Guests take parcels and meals, up to 10 kg and 15 litres, from this compartment of a delivery robot; x and y count from its upright axis with the door toward −y, z from the floor. It rests on four M4 standoffs with tops at z = 604, at x = ±75 and y = −90 and 80, between posts with inner faces at x = ±138, under a plate at z = 869 and inside a round door that sweeps at radius 187. Its back carries a circuit board (holes 110 × 66 mm, centred at x = 5, z = 680) and a router (holes at x = 42, z = 745 and 805), a lamp's lead passes at x = −30, z = 825, a loose tray drops two 4 mm pegs into the floor at y = −30 and −150, and 2,000 are needed a year.

A seamless box with screw bosses on its back is moulding work: ABS, 3 mm thick, tough and easy to wipe. Outside it is 270 × 262 mm at the mouth, which leaves at least 3 mm to posts and plate. The mouth is cut to a radius of 186 mm, just inside the door, and the back stands at y = 128. That holds 19 litres.

The core draws out through the mouth, so walls need draft, but a sloping floor would let bottles slide. The floor therefore stays level and the ceiling takes 2 degrees; the piece lies tipped by 1 degree in the tool. The corners have a radius of 22 mm outside at the mouth, which shrinks with the draft to 16.5 mm at the back.

Left sharp, the mouth's inner edge would come to about 45 degrees at the side walls, where guests' hands pass. It is therefore rounded to 1 mm all the way round; the core forms the rounding and draws straight off it.

Six bosses, 9 mm high, keep board and router off the back and take tapping screws. The floor's countersunk screw holes and the 5 mm peg holes run across the tool's draw, so they are drilled in a jig. Flush heads let the tray lie flat.

The model, in FreeCAD:

```python
"""Liner. The compartment, open toward the door; its back carries the head board and the router."""

import math
import FreeCAD as App
import Part
from FreeCAD import Vector


def tan(angle):
    return math.tan(math.radians(angle))


def grid(w, h, x=0, y=0):
    """The corners of a rectangle about a point."""
    return [(x + i * w / 2, y + j * h / 2) for i in (-1, 1) for j in (-1, 1)]


THIN = 3.0  # cap, shield, liner and tray
DRAFT = 1.0
DOOR_TOP = 905
CLEAR = {2: 2.4, 3: 3.4, 4: 4.5, 5: 5.5, 6: 6.6}
SHELF_Z = 582
LINER_STANDOFF, LINER_BOLTS = 22, grid(150, 170, 0, -5)
LINER_Z = SHELF_Z + LINER_STANDOFF
LINER_W, LINER_H, LINER_R, LINER_BACK, LINER_CORNER = 270, 262, 186, 128, 22  # outside; it holds 19 litres
DRIP_PEG_D = 4
DRIP_PEGS = [(0, -30), (0, -150)]
LAMP_Z, LAMP_LEAD_X, BACK_BOSS, SPRUE_Y, SPRUE_Z = 825, -30, 9, 139, 730
HEAD_HOLES = (110, 66)
HEAD_AT = (5, 680)
ROUTER_PITCH = 60
ROUTER_AT = (42, 775)


def rods(points, d, z0, z1):
    """Upright cylinders between two heights."""
    return [Part.makeCylinder(d / 2, z1 - z0, Vector(x, y, z0)) for x, y in points]


def drafted(points, d, y0, y1, draft=DRAFT):
    """Bosses or cored holes along Y: d across at y0, widening toward y1."""
    length = abs(y1 - y0)
    return [Part.makeCone(d / 2, d / 2 + length * tan(draft), length, Vector(x, y0, z), Vector(0, y1 - y0, 0))
            for x, z in points]


SINK_D = {3: 6.8, 4: 9.0}  # ISO 10642


def countersunk(places, d):
    """Holes for countersunk screws."""
    r, head = CLEAR[d] / 2, SINK_D[d] / 2
    points = [(0, 1), (head + 1, 1), (r, r - head), (r, -6), (0, -6), (0, 1)]
    section = Part.Face(Part.makePolygon([Vector(x, 0, z) for x, z in points]))
    hole = section.revolve(Vector(0, 0, 0), Vector(0, 0, 1), 360)
    return [hole.translated(place) for place in places]


def rounded_rectangle(w, h, r, y, z):
    """A wire square to Y, centred on x = 0 and the height z."""
    corners = []
    for i, (sx, sz) in enumerate([(1, 1), (-1, 1), (-1, -1), (1, -1)]):
        angles = [math.radians(90 * i + a) for a in (0, 45, 90)]
        corners.append([Vector(sx * (w / 2 - r) + r * math.cos(a), y, z + sz * (h / 2 - r) + r * math.sin(a))
                        for a in angles])
    edges = []
    for corner, following in zip(corners, corners[1:] + corners[:1]):
        edges.append(Part.Arc(*corner).toShape())
        edges.append(Part.LineSegment(corner[2], following[0]).toShape())
    return Part.Wire(edges)


def liner_body(inset=0.0, reach=0.0):
    """The liner as a solid, reaching out past its mouth. The floor is level, so the ceiling takes the draft of both."""
    back = LINER_BACK - inset
    wires = []
    for y in (-LINER_R - reach, back):
        taper = (y + LINER_R) * tan(DRAFT)
        wires.append(rounded_rectangle(LINER_W - 2 * (inset + taper), LINER_H - 2 * (inset + taper),
                                       LINER_CORNER - inset - taper, y, LINER_Z + LINER_H / 2 - taper))
    body = Part.makeLoft(wires, True, True)
    return body.makeFillet(10 - inset, [e for e in body.Edges if e.CenterOfMass.y > back - 0.01])


HEAD_BOLTS = grid(*HEAD_HOLES, *HEAD_AT)
ROUTER_BOLTS = [(ROUTER_AT[0], ROUTER_AT[1] + s * ROUTER_PITCH / 2) for s in (-1, 1)]
LINER_SCREWS = [Vector(x, y, LINER_Z + THIN) for x, y in LINER_BOLTS]
drilled = True

part = liner_body(0, 5).cut(liner_body(THIN, 10))
part = part.common(Part.makeCylinder(LINER_R, DOOR_TOP - SHELF_Z, Vector(0, 0, SHELF_Z)))
mouth = min(part.Faces, key=lambda f: f.CenterOfMass.y)
inner = min(mouth.Wires, key=lambda w: w.Length)
part = part.makeFillet(1, inner.Edges)  # the mouth's inner edge, where hands pass

bosses = drafted(HEAD_BOLTS + ROUTER_BOLTS, 6, LINER_BACK + BACK_BOSS, LINER_BACK - 1, draft=2)
bosses += drafted([(0, SPRUE_Z)], 4.2, SPRUE_Y, LINER_BACK - 1, draft=2)  # the sprue's stub
part = part.multiFuse(bosses).removeSplitter()

holes = drafted(HEAD_BOLTS + ROUTER_BOLTS, 2.05, LINER_BACK, LINER_BACK + BACK_BOSS, 1.6)
holes.append(Part.makeCylinder(9 / 2, 6, Vector(LAMP_LEAD_X, LINER_BACK - 5, LAMP_Z), Vector(0, 1, 0)))
if drilled:
    holes += countersunk(LINER_SCREWS, 4)
    holes += rods(DRIP_PEGS, DRIP_PEG_D + 1, LINER_Z - 1, LINER_Z + THIN + 1)
part = part.cut(holes)

result = part
Part.show(result)
```
